The turning half of an outrunner motor on a spraying drone: it joins shaft, magnet ring and propeller. Heights are from the motor's mounting face. A 12 mm shaft, 12.02 mm where the bell grips it, is pressed in from above until its 16 mm head rests on the bell, and the hub's underside clamps a bearing's inner ring at 24 mm. The magnet ring, 105 mm bore and 108 mm outside, reaches from 5 to 30 mm; the magnets inside it end at 25 mm. The propeller sits at 37 mm on four M4 screws, 14 mm from the axis; two blade bolts with their nuts hang up to 8 mm below it, 30 mm out on opposite sides, each midway between two of the screws. Windings stand up to 28 mm. It turns at up to 3,050 rpm with 6.3 N·m and 132 N of thrust, among spray and dust. Each aircraft has six, so 60,000 a year.

Thrust passes from propeller to shaft at the centre, so the disc only has to carry the magnets and their torque. That allows a web 2.5 mm thick, die cast in A380, with the shaft bore and the ring's seat turned afterwards.

Six windows open the web. Two opposite ones take the blade nuts; the others keep the bell symmetrical and let air to the windings. The spokes between them are about 11 mm wide at the narrowest. Each passes 6.3 N·m / 6 / 46 mm = 23 N sideways, which bends its root to about 11 MPa.

The ring is bonded on a 104.96 mm spigot and stops against a shoulder at 30 mm. Bosses under the web give the M4 threads 9 mm of metal, and short ribs tie them to the hub. The windows have 3° of draft. Each bell is balanced after machining.

CAD program (CadQuery, mm):

```python
"""Bell."""

import math
import cadquery as cq

PROP_SCREW_R = 14
DIAGONALS = (45, 135, 225, 315)
BEARING = (12, 28, 8)                   # 6001 with C3 play
BEARING_SPAN = 24
BELL_D, BELL_TOP, YOKE_BORE, YOKE_Z, BELL_WINDOWS, WINDOW_DRAFT = 108, 37, 105, (5, 30), 6, 3


def polar(r, angle):
    return r * math.cos(math.radians(angle)), r * math.sin(math.radians(angle))


def turned(profile):
    return cq.Workplane("XZ").polyline(profile).close().revolve(360, (0, 0), (0, 1))


CAST_STOCK = 0.5
BELL_SPIGOT = [(YOKE_BORE / 2 - 0.52, 26.5), (YOKE_BORE / 2 - 0.02, 27), (YOKE_BORE / 2 - 0.02, YOKE_Z[1])]
BELL_WEB = BELL_TOP - 2.5


def bell_casting():
    bell = turned([(5.2, BELL_TOP), (BELL_D / 2 - 2, BELL_TOP), (BELL_D / 2 - 0.2, BELL_TOP - 1.5), (BELL_D / 2, YOKE_Z[1] - CAST_STOCK), (53, YOKE_Z[1] - CAST_STOCK), (52.8, 26.5), (50.8, 26.5), (50.4, BELL_WEB - 1), (49.4, BELL_WEB),
                   (10.6, BELL_WEB), (9.8, BELL_WEB - 1), (9.4, 27), (8.2, 26), (8, BEARING_SPAN - CAST_STOCK), (5.7, BEARING_SPAN - CAST_STOCK)])

    web = cq.Workplane("XY", origin=(0, 0, BELL_WEB + 1))
    posts = (
        web.pushPoints([polar(PROP_SCREW_R, a) for a in DIAGONALS])
        .circle(7.8 / 2)
        .extrude(-7.5, taper=3)
    )
    ribs = (
        web.polarArray((8 + PROP_SCREW_R - 1) / 2, DIAGONALS[0], 360, len(DIAGONALS))
        .rect(PROP_SCREW_R - 1 - 8, 5)
        .extrude(-7, taper=3)
    )
    bell = bell.union(posts).union(ribs)

    outline = (
        cq.Sketch()
        .polygon([(23, -7), (43, -17), (43, 17), (23, 7), (23, -7)])
        .vertices()
        .fillet(4)
        .reset()
    )
    window = (
        cq.Workplane("XY", origin=(0, 0, BELL_TOP))
        .placeSketch(outline)
        .extrude(BELL_WEB - 1 - BELL_TOP, taper=-WINDOW_DRAFT)
    )
    for k in range(BELL_WINDOWS):  # two of them take the nuts of the blade bolts
        bell = bell.cut(window.rotate((0, 0, 0), (0, 0, 1), k * 360 / BELL_WINDOWS))
    return bell


bell = (
    bell_casting()
    .cut(turned([(0, 20), (12, 20), (12, BEARING_SPAN), (BEARING[0] / 2, BEARING_SPAN), (BEARING[0] / 2, BELL_TOP), (0, BELL_TOP)]))
    .cut(turned([*BELL_SPIGOT, (56, YOKE_Z[1]), (56, BELL_SPIGOT[0][1])]))
)

# a thread is plain at its major diameter
screw_holes = (
    cq.Workplane("XY", origin=(0, 0, BELL_TOP))
    .pushPoints([polar(PROP_SCREW_R, a) for a in DIAGONALS])
    .circle(4 / 2)
    .extrude(-13)
)

result = bell.cut(screw_holes)
```
